Four of these form the outer ring of a sample carousel that turns at up to 20 rpm.

- Each holds twelve tubes, 13 to 16 mm across and 75 to 100 long, 7.4° apart near radius 142, where a probe comes down.
- Datum: the carousel's axis and the top of its disc. The disc has M4 threads at radius 124, 29.6° to each side of the sector's middle.
- A fixed scanner outside reads the barcode on each tube.
- Each tube is pressed outward by a strip spring, 6 wide, which clips over an edge 1.6 thick on the inner side.
- Room: outward to radius 157. A reagent plate of radius 122 lies from 48 to 68 above the disc.
- Samples may spill; it is wiped with disinfectant.
- 1,200 a year.

Twelve deep pockets with thin walls between them would be slow to mill, and 1,200 a year pay for a mould. ABS is stiff enough for tubes of about 20 g. The sector is 66 mm high and reaches from radius 130.5 to 154, with everything drawn in one pull at 0.52° of draft.

At 7.4° and radius 142 the pitch is 18.3 mm. The fins between pockets are 1 mm at the top and thicken to about 2.2 at the floor, which still leaves room for a 16 mm tube. The inner wall is 1.6 at its top edge, as the springs need.

Each pocket has a slot 6.5 wide in the outer wall, open at the top and starting 12 above the disc. The scanner reads the label through it, and the spring holds the tube against it.

This sets the tubes further out than radius 142 and leans them outward. The mouth of a 13 x 100 tube is centred at radius 146.8, over 4.5 from a probe that comes down at 142; a bore of 11 allows a 2 mm probe no more than 4.5, so it meets the rim. So the probe's designer is asked to move its station 3 out, to radius 145, which is within about 2 of the middle of every tube, from mouth to foot. The sector is drawn for a probe there, and its mould isn't ordered until that move is agreed.

A 2.4 mm floor runs inward to radius 118 as a foot. It carries the two screw holes and stays under the reagent plate.

CAD program (CadQuery, mm):

```python
"""Tube sector. Twelve pockets for labelled tubes of 13 to 16, each with a slot for the barcode; drawn about +x.

The carousel's axis is z, and the top of its disc lies at z = 186.
"""

import math
import cadquery as cq

DISC_Z = (180, 186)
RING_R = (130.5, 154)
RING_TOP = 252
SECTOR_TUBES = 12
TUBE_ANGLE = 7.4
TUBE_SLOT = 6.5
TUBE_SLOT_Z = 198
RING_WALL, RING_FIN, RING_FLOOR, RING_FOOT_R, SECTOR_SCREW, MOULD_DRAFT = 1.6, 1, 2.4, 118, (124, 29.6), 0.52
CLEARANCE = {3: 3.4, 4: 4.5, 5: 5.5, 6: 6.6, 10: 11}


def tan(degrees):
    return math.tan(math.radians(degrees))


def polar(r, degrees):
    return r * math.cos(math.radians(degrees)), r * math.sin(math.radians(degrees))


def level(z):
    return cq.Workplane("XY", origin=(0, 0, z))


def spun(points):
    """A profile of (radius, z) revolved about z."""
    return cq.Workplane("XZ").polyline(points).close().revolve(360, (0, 0, 0), (0, 1, 0))


SIDES = (-1, 1)
TUBE_ANGLES = [TUBE_ANGLE * (k - (SECTOR_TUBES - 1) / 2) for k in range(SECTOR_TUBES)]

(inner, outer), low = RING_R, DISC_Z[1]
lean, half = (RING_TOP - low) * tan(MOULD_DRAFT), SECTOR_TUBES * TUBE_ANGLE / 2
near, far = inner + lean + RING_WALL, outer - lean - RING_WALL - 0.3


def wedge(end):
    """The sector's triangle, its sides moved out by end."""
    apex = -end / math.sin(math.radians(half))
    return [(apex, 0), (apex + 200, -200 * tan(half)), (apex + 200, 200 * tan(half))]


side = [(r, r * tan(TUBE_ANGLE / 2) - RING_FIN / 2) for r in (near, far)]
corners = [(x, -y) for x, y in side] + side[::-1]
pocket = (
    level(RING_TOP)
    .placeSketch(cq.Sketch().polygon([*corners, corners[0]]).vertices().fillet(3))
    .extrude(low + RING_FLOOR - RING_TOP, taper=MOULD_DRAFT)
)
slot = (
    level(RING_TOP)
    .center((far - 4 + outer + 3) / 2, 0)
    .rect(outer + 3 - (far - 4), TUBE_SLOT)
    .extrude(TUBE_SLOT_Z - RING_TOP, taper=MOULD_DRAFT)
)
pocket = pocket.union(slot)

sector = spun([(RING_FOOT_R, low), (outer, low), (outer - lean, RING_TOP), (inner + lean, RING_TOP), (inner, low + RING_FLOOR), (RING_FOOT_R + 0.1, low + RING_FLOOR)])
sector = sector.intersect(
    level(low)
    .polyline(wedge(RING_FIN / 2 + lean))
    .close()
    .workplane(offset=RING_TOP - low)
    .polyline(wedge(RING_FIN / 2))
    .close()
    .loft(ruled=True)
)
for a in TUBE_ANGLES:
    sector = sector.cut(pocket.rotate((0, 0, 0), (0, 0, 1), a))
sector = sector.cut(
    level(low)
    .pushPoints([polar(SECTOR_SCREW[0], s * SECTOR_SCREW[1]) for s in SIDES])
    .circle(CLEARANCE[4] / 2)
    .extrude(RING_FLOOR)
)

result = sector
```
